Please design the piston that carries the seal in each channel of an eight-channel pipette. We need 80,000 a year, eight per instrument.

Heights are from the slot floor in the pushbar that carries the piston, with the bar at the top. It travels 18.9 mm down and 0.4 mm up from there.
- Pushbar: slot 3.25 mm wide, open to the front, in a floor 2.1 mm thick. The chamber above is 2.3 mm high and 4.8 mm front to back. A spring finger presses down at +1.5 mm.
- Fixed rail, from -21.0 to -22.4 mm: 3.6 mm hole, closed round the piston in halves.
- Cylinder: 5 mm bore, mouth at -23.1 mm.
- Seal: closed silicone cup, nose at -29.9 mm, 4.4 mm high, 5.3 mm across its skirt. Its pocket starts 0.8 mm above the nose, 2.7 mm wide, with a 2.1 mm throat from 1.7 to 2.5 mm.

Seal drag reaches 0.45 N either way if the grease is lost. Everything is autoclaved at 121 °C.

At 80,000 a year this is a moulding, in PEI because it stays stiff at 121 °C.

The head, 4.6 mm across and 1.5 mm thick, sits on the slot floor with its top at the finger's height. The 3 mm stem has 0.125 mm a side in the slot and 0.3 mm in the rail, so the piston can follow its own bore.

A 4.8 mm collar does the centring, with 0.1 mm a side in the bore. It lies 0.4 mm above the seal's skirt, without touching it. The bore squeezes the skirt by 0.15 mm a side; with the collar hard against one side, 0.05 mm is left on the other, so the skirt still presses all round.

The seal snaps over a 2.8 mm barb with a 2.2 mm neck above it, both 0.1 mm larger than its pocket, so it grips. On the up stroke the barb's step pulls it: 0.45 N on 2.4 mm² is 0.19 MPa, which is little for silicone. On the way down the stem's shoulder pushes.

The mould parts lengthwise, which frees the neck and collar. The parting line crosses the barb, but the cup is closed, so no air can leak there.

CAD program (CadQuery, mm):

```python
"""Piston. A collar centres it in the bore; the seal snaps over the barb at its end.

y runs up, and is 0 at the head's top, 1.5 mm above the slot floor. SEAL_Y (the seal's nose) and PISTON_Y (the head's top) are heights on the whole pipette; only their difference counts here.
"""

import cadquery as cq

PLAY = 0.1
BORE = 5
STEM_D, PISTON_HEAD_D, PISTON_HEAD, BARB_D, BARB_NECK_D, BARB = 3, 4.6, 1.5, 2.8, 2.2, (0.8, 1.7, 2.5)  # barb: end, back and root above the seal's nose
SEAL_Y = -61
SEAL_HEIGHT = 4.4
PISTON_Y = -29.6


def turned(*profile):
    """The solid of a profile of (radius, y) about the piston's axis."""
    return cq.Workplane("XY").polyline(profile).close().revolve(360, (0, 0, 0), (0, 1, 0))


head, stem, collar = PISTON_HEAD_D / 2, STEM_D / 2, SEAL_Y - PISTON_Y + SEAL_HEIGHT + 0.4
end, back, root = (SEAL_Y - PISTON_Y + y for y in BARB)

result = turned((0, 0), (head - 0.3, 0), (head, -0.3), (head, -PISTON_HEAD), (stem, -PISTON_HEAD),
                (stem, collar + 1.5), (BORE / 2 - PLAY, collar + 0.8), (BORE / 2 - PLAY, collar), (stem, collar), (stem, root),
                (BARB_NECK_D / 2, root), (BARB_NECK_D / 2, back), (BARB_D / 2, back), (BARB_D / 2, end + 0.3), (BARB_NECK_D / 2, end), (0, end))
```
